- The part closes the far end of a chip conveyor's infeed, so that chips and coolant on the tail cover don't run off behind.
- Heights are from the casing's underside.
- It stands on a flat mild steel bar, 587 long across the casing, with its top 136 high.
- The infeed's side walls flank it. Their inner faces rise outward at 45 degrees, from 589 apart at 141 high to 629 apart at 161, and go on upright to 260. Below them, the casing's side plates stand 587 apart inside and end 139 high.
- A removable cover, with its top 139 high, ends 1 short of the part's inner face. Sealant fills that gap and makes a fillet 8 high in the corner.
- The conveyor falls 1 in 100 toward this end.
- Tunnel roof: 265 high.
- Load: only loose chips and splashed coolant.
- 200 a year, from a sheet-metal shop.

Since the conveyor falls toward this end, coolant on the cover collects against this plate. It therefore has to be tight along its foot and sides, but it carries almost nothing.

A flat plate of 3 mm S235 is enough, laser-cut with no bends and welded to the bar and the side walls. Its foot is 587 wide, the full length of the bar. From 140.5 high the edges run out at 45 degrees, close along the sloping walls, to a width of 626 at 160. The welds follow these edges, and run on down the casing's side plates to the bar.

Across the full width the plate stands 160 - 139 = 21 above the cover. This holds back chips and gives the 8 mm sealant fillet a face to stick to. In the middle it rises further, to 227, and tapers from 386 to 256 wide.

The part in FreeCAD (millimetres):

```python
"""Tail plate. Its foot lies at z = 0, which is 136 above the casing's underside; its outer face lies at x = 0, and x points out of the infeed."""

import math
import FreeCAD as App
import Part
from FreeCAD import Vector

PLATE = 3
SHEET = 2
WIDTH = 597
SIDE_Y = WIDTH / 2 - SHEET  # outer face of a side plate
INSIDE_Y = SIDE_Y - PLATE
RAIL_Z = 13
PITCH = 31.75
TAIL_PITCHES = 8
ROLLER = 19.05
TAIL_R = PITCH / 2 / math.sin(math.pi / TAIL_PITCHES)
RETURN_Z = RAIL_Z + ROLLER / 2
TAIL_Z = RETURN_Z + TAIL_R
INFEED_W = 635
KNEE_Z, FLARE = 160, INFEED_W / 2 - SIDE_Y  # top and width of the side walls' 45 degree flare, on their outside
TROUGH_H = 2 * TAIL_Z  # height of the bar's underside
DECK_BAR_T = 8
DECK_Z = TROUGH_H + DECK_BAR_T  # top of the bar, on which the plate stands
TAIL_PLATE_H, TAIL_PLATE_TOP, TAIL_PLATE_FOOT = 227, 256, 386


def both_sides(half):
    """A symmetric outline from its right half, listed from the bottom up."""
    return [*half, *[(-u, v) for u, v in half[::-1]]]


knee, flare = KNEE_Z - DECK_Z, FLARE - PLATE / 2
outline = both_sides([
    (INSIDE_Y, 0),
    (INSIDE_Y, knee - flare),
    (INSIDE_Y + flare, knee),
    (TAIL_PLATE_FOOT / 2, knee),
    (TAIL_PLATE_TOP / 2, TAIL_PLATE_H - DECK_Z),
])
points = [Vector(0, y, z) for y, z in outline]
plate = Part.Face(Part.makePolygon(points + points[:1])).extrude(Vector(-PLATE, 0, 0))

result = plate
Part.show(result)
```
